A flat lithium pouch cell, 20 x 31.5 x 8 mm and 9.5 g, lies in the belly of a toy quadcopter. Something must keep it from rattling against its cover in flight and hard landings, yet let it swell as it ages.

The gap between the cell's underside and the cover's flat inner face is 1.0 mm, and the cell may come to need all the room it can get there. Take the middle of the cover as the datum, x across and y along. The cover has air slots from x 10.2 to 14.8 on both sides, which must stay open. A step rises from it forward of y -13.2, and a latch opening starts at y 16.

The part has to stay on the cover when the cover is opened. It sees room temperature and a warm cell. 100,000 a year.

The part must press lightly now and give way later, which calls for soft foam, not a moulded rib. A rib would press on one line of the pouch, and it couldn't yield as the cell grows.

I take foam 1.5 mm thick. In the 1.0 mm gap it is squeezed by a third, enough to hold a 9.5 g cell still, and it can be squeezed further as the cell swells.

The outline is 14 x 20 mm. It ends at x 7, which leaves 3.2 mm to the air slots, and at y 10, clear of both step and latch opening. It bears on about 280 of the cell's 630 mm², so the pressure is spread without filling the whole gap.

A steel-rule die cuts it from self-adhesive strip. The adhesive keeps it on the cover. The corners have a 2 mm radius, so that they don't lift and peel.

CAD program (build123d, mm):

```python
"""Cell pad."""

from build123d import *

PAD_W, PAD_L, PAD_T, PAD_R = 14, 20, 1.5, 2  # soft polyurethane, squeezed by a third; the cell may swell into it


def rounded(x, y, length, width, radius):
    with BuildSketch() as outline:
        with Locations((x, y)):
            RectangleRounded(length, width, radius)
    return outline.sketch


with BuildPart() as pad:
    extrude(rounded(0, 0, PAD_W, PAD_L, PAD_R), PAD_T)

result = pad.part
```
